High-pressure water has to cross the 3 mm deck of a sealed robot hull: a flexible hose arrives from above, and a rigid pipe carries on below, among electronics.

Requirements, with heights from the deck's underside:
1. Deck hole 16.3 mm. The fitting goes in from below, already joined to its pipe, and is secured from above.
2. Hose end: M10 × 1 male, 8 mm long, sealed by a 10 × 13.5 mm copper ring on the fitting's top face.
3. Pipe: 6 mm outside, 4 mm bore, coming straight up from below. The joint must be permanent, since a leak there would flood the electronics.
4. 200 bar in service, 300 bar proof.
5. Tightening the hose must not twist the pipe.
6. The deck passage stays tight to IP65.

Two hundred are needed each year.

Everything here lies on one axis, so I turn the port from 304, which also welds to the stainless pipe.

The outside is M16 × 1.5 for a nut above the deck. A 22 mm flange below presses a copper ring against the deck's underside. A short plain length centres the port in the hole, and a relief groove lets the nut run right down onto the 3 mm sheet.

The M10 × 1 hose thread lies inside the M16 thread. About 2 mm of wall remain between their roots, which 300 bar loads to roughly 90 MPa.

At the lower end a socket 6.1 mm wide and 4 mm deep locates the pipe for welding, and the 4 mm bore continues the pipe's own. The 15 mm neck has two flats 13 mm apart, where a spanner holds the port while the nut is tightened. The hose goes on after the hull is closed, when these flats are out of reach, so the nut's grip must keep the hose's torque off the pipe. Tightened to 30 N m, the nut clamps with about 10 kN. At a friction of 0.15, copper ring and thread then hold the port against about 24 N m, so the hose gets 15 N m and no more.

The part in FreeCAD (millimetres):

```python
"""Deck port."""

import math
import FreeCAD as App
import Part
from FreeCAD import Vector

PITCH = {2: 0.4, 3: 0.5, 4: 0.7, 5: 0.8, 8: 1.25, 10: 1.5}  # metric coarse threads
HOSE_THREAD = (10, 1)
SOCKET_THREAD = (16, 1.5)
POINT = 140
FEED_D = 6
FEED_BORE = 4
FEED_SOCKET = 4
RING_T = 1.5
SPANNER = 15
FLATS_L = 9


def polar(r, angle, centre=(0, 0)):
    return centre[0] + r * math.cos(math.radians(angle)), centre[1] + r * math.sin(math.radians(angle))


def bearing_to(a, b):
    return math.degrees(math.atan2(b[1] - a[1], b[0] - a[0]))


def corners(profile):
    """A turned profile, (diameter, z) or (diameter, z, chamfer) at each corner, as (radius, z) points."""
    plain, points = [(c[0] / 2, c[1]) for c in profile], []
    for k, corner in enumerate(profile):
        if len(corner) == 2:
            points.append(plain[k])
        else:
            points += [polar(corner[2], bearing_to(plain[k], plain[(k + step) % len(plain)]), plain[k]) for step in (-1, 1)]
    return points


def half_section(profile):
    points = [Vector(r, 0, z) for r, z in corners(profile)]
    return Part.Face(Part.makePolygon(points + points[:1]))


def point_of(d):
    return d / 2 / math.tan(math.radians(POINT / 2))


def core(d, pitch=None):
    """The tap drill."""
    return round(d - (pitch or PITCH[d]) + 0.001, 1)


def tap_room(d, depth, pitch=None):
    """How deep the drill goes under a thread."""
    return depth + 1.6 * (pitch or PITCH[d])


def tapped(d, depth, pitch=None):
    """A blind tapped hole, from z = 0 down."""
    small, deep = core(d, pitch), tap_room(d, depth, pitch)
    section = half_section([(0, 0), (d, 0), (d, -depth), (small, -depth), (small, -deep), (0, -deep - point_of(small))])
    return section.revolve(Vector(0, 0, 0), Vector(0, 0, 1), 360)


def flats(start, across_flats=SPANNER, length=FLATS_L):
    """What is milled off a round along z, to leave two spanner flats."""
    waste = Part.makeBox(2 * across_flats, 2 * across_flats, length, Vector(-across_flats, -across_flats, start))
    return waste.cut(Part.makeBox(across_flats, 2 * across_flats, length, Vector(-across_flats / 2, -across_flats, start)))


PORT_TAP = 9
SOCKET_BORE = FEED_D + 0.1
PORT_ENDS, PORT_FLANGE, PORT_NECK, PORT_SPANNER, PORT_RELIEF = (-10.5, 13), (22, 3), 15, 13, (13.7, 0.5, 3)  # from the deck's underside
PORT_FLATS = -RING_T - PORT_FLANGE[1] - PORT_ENDS[0]
DECK_PORT = [(0, PORT_ENDS[0]), (PORT_NECK, PORT_ENDS[0], 0.3), (PORT_NECK, -RING_T - PORT_FLANGE[1]), (PORT_FLANGE[0], -RING_T - PORT_FLANGE[1], 0.3), (PORT_FLANGE[0], -RING_T), (SOCKET_THREAD[0], -RING_T),
             (SOCKET_THREAD[0], PORT_RELIEF[1]), (PORT_RELIEF[0], PORT_RELIEF[1]), (PORT_RELIEF[0], PORT_RELIEF[2]), (SOCKET_THREAD[0], PORT_RELIEF[2]), (SOCKET_THREAD[0], PORT_ENDS[1], 0.9), (0, PORT_ENDS[1])]

port = half_section(DECK_PORT).revolve(Vector(0, 0, 0), Vector(0, 0, 1), 360)
port = port.cut(flats(PORT_ENDS[0], PORT_SPANNER, PORT_FLATS))
port = port.cut(tapped(HOSE_THREAD[0], PORT_TAP, HOSE_THREAD[1]).translated(Vector(0, 0, PORT_ENDS[1])))  # M10 x 1 hose port
port = port.cut(Part.makeCylinder(SOCKET_BORE / 2, FEED_SOCKET, Vector(0, 0, PORT_ENDS[0])))
port = port.cut(Part.makeCylinder(FEED_BORE / 2, PORT_ENDS[1] - PORT_ENDS[0], Vector(0, 0, PORT_ENDS[0])))

result = port.removeSplitter()
Part.show(result)
```
